- Sheet for the core of a ten-pole servo rotor. The core carries two rows of magnets, each 25 long, and passes their torque to the shaft.
- Shaft: 16.04 diameter, with two grooves 3.1 wide and 1 deep, opposite each other at ±90° from x.
- Magnets: ten a row, inner radius 11.5, each spanning 31.4°. They are glued on and need locating sideways.
- The second row must stand 3° round from the first, to cancel cogging. One sheet design for both rows is wanted.
- Peak torque 3.82 N m; top speed 5000 rpm; the rotor is balanced afterwards, so it should start near balance.
- Each row's sheets are pressed on as one pack, and the two packs must meet flat.
- Needed: 10 million a year.

The sheet is stamped from 0.5 mm M400-50A, fifty to a row. The 16 mm bore gives a press fit of 0.04 mm. Two opposite tabs, 3 mm wide and 0.8 mm deep, enter the shaft's grooves and balance each other. At peak torque they would bear at about 12 MPa if the press fit gave nothing: 250 N on each tab, over 50 mm of core and the 0.41 mm of flat flank between its rounded corner and the bore. That is far below the steel's yield.

Ten ribs, 0.8 wide and 0.5 high, stand between the magnets on the 23 mm outside. They are turned 1.5° from the line square to the tabs. A pack turned over therefore shows its ribs 1.5° the other way, which makes the 3° with a single die.

Four dimples hold each pack together. They lie under pole middles, where the core carries least flux, in opposite pairs. When the packs meet, dimples face dimples. Four 1.4 mm holes at the mirrored places take them in, so the packs close flat.

CAD program (CadQuery, mm):

```python
"""Rotor lamination."""

import math
import cadquery as cq

SHEET = 0.5
INTERLOCK = (1.2, 0.25)  # half-sheared dimples by which the die presses each sheet into the last: diameter, height
POLES = 10
SKEW = 3
CORE_D = 23
CORE_BORE = 16
RIB = (0.8, 0.5)
TAB = (3, 0.8)  # two, opposite each other, so that tabs and grooves are in balance
INTERLOCK_ANGLES = (20, 128, 200, 308)  # under the middle of a pole, where the yoke carries least flux
ROTOR_HOLE = INTERLOCK[0] + 0.2


def polar(radius, degrees):
    return radius * math.cos(math.radians(degrees)), radius * math.sin(math.radians(degrees))


ROTOR_INTERLOCKS = [polar((CORE_D + CORE_BORE) / 4, angle) for angle in INTERLOCK_ANGLES]
ROTOR_HOLES = [(-x, y) for x, y in ROTOR_INTERLOCKS]  # they take the last dimples of the stack that is turned over


def interlocks(face_at):
    """The dimples' pegs on that face, or their pits in it."""
    return (
        cq.Workplane("XY", origin=(0, 0, face_at))
        .pushPoints(ROTOR_INTERLOCKS)
        .circle(INTERLOCK[0] / 2)
        .extrude(INTERLOCK[1])
    )


def rotor_outside():
    rib = (
        cq.Workplane("XY")
        .box(2 * RIB[1], RIB[0], SHEET, centered=(True, True, False))
        .edges("|Z")
        .fillet(0.25)
        .val()
    )
    ribs = (
        cq.Workplane("XY")
        .polarArray(CORE_D / 2, SKEW / 2, 360, POLES)
        .eachpoint(lambda loc: rib.moved(loc))
    )
    return cq.Workplane("XY").circle(CORE_D / 2).extrude(SHEET).union(ribs)


def rotor_inside():
    tab = (
        cq.Workplane("XY")
        .box(TAB[0], 2 * TAB[1], SHEET, centered=(True, True, False))
        .edges("|Z")
        .fillet(0.25)
    )
    return (
        cq.Workplane("XY")
        .circle(CORE_BORE / 2)
        .extrude(SHEET)
        .cut(tab.translate((0, -CORE_BORE / 2, 0)))
        .cut(tab.translate((0, CORE_BORE / 2, 0)))
    )


holes = cq.Workplane("XY").pushPoints(ROTOR_HOLES).circle(ROTOR_HOLE / 2).extrude(SHEET)

result = (
    rotor_outside()
    .cut(rotor_inside())
    .cut(holes)
    .union(interlocks(SHEET))
    .cut(interlocks(0))
)
```
